- Stands a dome radio antenna on top of a robot's mast, at least 30 mm clear of the metal plate below.
- Datum: the plate's top face, on the mast's axis.
- Plate: 4 mm thick, 58 mm wide here, with a 24 mm hole for the cable from the hollow mast. Under it lies a clamp flange, 7 mm thick.
- Antenna: 114 mm in diameter, 260 g, flat underneath, with four M5 threads 10 mm deep on a 40 mm square.
- Four M5 x 55 screws come up from under the flange, through everything, into the antenna.
- A second cable, 3 mm thick, leaves the mast here and runs along the plate toward the robot's middle (+y).
- Rain, sun, and shaking from rough ground.
- 40 a year.

Screw length sets the height. Of 55 mm, flange and plate take 11. A base 37 mm high leaves 7 mm in the antenna's 10 mm threads and meets the 30 mm of clearance.

The screws clamp through a thick core, 68 mm across, so the plastic is only pressed and the antenna can't rock. A 20 mm bore up its middle leads the antenna's cable from the mast. A slot in the underside, 8 mm wide and 8 mm high, lets the other cable out toward +y. Left open, it lets rain in: water on the plate runs along the slot, past the 3 mm cable, and down the hollow mast. So once the cable lies in it and the screws are tight, I fill the slot's mouth round the cable with neutral-cure silicone, 10 mm deep. That takes about 0.6 ml. To take the base off, the silicone is cut out, and afterwards filled in afresh.

Round the core a skin about 4 mm thick flares from 82 mm at the foot to the antenna's 114 mm, so rain runs off with no ledge to catch it. The space between core and skin saves material. It is open at the top, where the powder comes out and the antenna then closes it.

For 40 a year I print it in PA12 powder, with no mould.

CAD program (CadQuery, mm):

```python
"""Dome base."""

import cadquery as cq

CLEAR = {2.5: 2.9, 3: 3.4, 4: 4.5, 5: 5.5, 6: 6.6, 8: 9, 10: 11}  # ISO 273 medium
CLAMP_PITCH = 40

DOME_R = 57
DOME_BASE_H = 37

base = (
    cq.Workplane("XZ")
    .polyline([(10, 0), (41, 0), (41, 12), (DOME_R, 27), (DOME_R, DOME_BASE_H), (DOME_R - 4, DOME_BASE_H), (DOME_R - 4, 29), (38, 14), (34, 14), (34, DOME_BASE_H), (10, DOME_BASE_H)])
    .close()
    .revolve(360, (0, 0), (0, 1))
    .faces("<Z or >Z")
    .edges()
    .chamfer(0.5)
)
base = (
    base.copyWorkplane(cq.Workplane("XY", origin=(0, 0, DOME_BASE_H)))
    .rarray(CLAMP_PITCH, CLAMP_PITCH, 2, 2)
    .hole(CLEAR[5])
)
base = base.cut(cq.Workplane("XY").box(8, 100, 16, centered=(True, False, True)))  # the second cable's way out; silicone fills its mouth

result = base
```
